Background: rollers carry the upper run of a robot's rubber track. A lock nut sits in the middle of each outer roller disc, and needs a cover against mud and stones.
- The disc has a round recess 12 deep, with a flat floor 66 across.
- In the floor is the nut's socket, 27 across; the axle's end stays 3 below the floor.
- Three M4 threads, 8 deep, lie on a 41 mm circle.
- Nothing may stand out of the recess.
- It spins with the roller and comes off when the nut is serviced.
- Yearly need: 400.

Since the axle ends 3 mm below the floor, the cover needs no hollow. A flat disc does, turned and parted off from aluminium bar and painted. It is light on a spinning wheel and doesn't rust onto its seat.

It is 56 across. That puts the button heads on the 41 mm circle fully on the flat, inside a 2 mm chamfer, and leaves 5 all round to the recess's wall for getting it out.

At 8 thick it takes knocks from stones and fills most of the recess. The screw heads add 2.2, so they end 1.8 below the rim. M4 × 14 screws then have 6 mm in the threads. The three holes are 4.5.

The model, in build123d:

```python
"""Roller cap."""

import math
from build123d import *

CAP_SCREWS = 3
ROLLER_CAP_PCD = 41
WHEEL_CAP_T = 8
NUT_ROOM = 5.5
CLEAR = {3: 3.4, 4: 4.5, 5: 5.5, 6: 6.6, 8: 9, 10: 11, 12: 13.5, 16: 18}
UP = (0, 0, 1)
STANDING = (Align.CENTER, Align.CENTER, Align.MIN)
CUT = Mode.SUBTRACT


def polar(length, angle):
    return length * math.cos(math.radians(angle)), length * math.sin(math.radians(angle))


def ring(pcd, count, start=0, span=360):
    return [polar(pcd / 2, start + k * span / count) for k in range(count)]


def level(points, z):
    return [(x, y, z) for x, y in points]


def facing(point, way):
    """The place at point whose z axis looks along way."""
    return Plane(point, z_dir=way).location


def outline(*points, on=Plane.XY):
    """A polygon through (x, y), or (x, y, radius) for a round corner."""
    with BuildSketch(on) as sketch:
        with BuildLine():
            Polyline(*[p[:2] for p in points], close=True)
        make_face()
        for x, y, radius in (p for p in points if len(p) > 2):
            fillet(sketch.vertices().sort_by_distance((x, y, 0))[0], radius)
    return sketch.sketch


def turned(*points):
    """The half section of a turned piece through (diameter, z), or (diameter, z, chamfer)."""
    spots, path = [Vector(p[0] / 2, p[1]) for p in points], []
    for k, point in enumerate(points):
        ways = [(spots[j % len(spots)] - spots[k]).normalized() for j in (k - 1, k + 1)]
        path += [spots[k] + way * point[2] for way in ways] if len(point) > 2 else [spots[k]]
    return outline(*[(p.X, p.Y) for p in path], on=Plane.XZ)


def boss(points, way, d, length, mode=Mode.ADD):
    with Locations(*[facing(p, way) for p in points]):
        Cylinder(d / 2, length, align=STANDING, mode=mode)


def drill(points, way, d, depth):
    boss(points, way, d, depth, CUT)


d = 56
pcd = ROLLER_CAP_PCD
room = None

with BuildPart() as part:
    revolve(turned((0, 0), (d, 0), (d, WHEEL_CAP_T, 2), (0, WHEEL_CAP_T)), Axis.Z)
    if room:
        drill([(0, 0, 0)], UP, room, NUT_ROOM)
    drill(level(ring(pcd, CAP_SCREWS, 90), 0), UP, CLEAR[4], WHEEL_CAP_T)

result = part.part
```
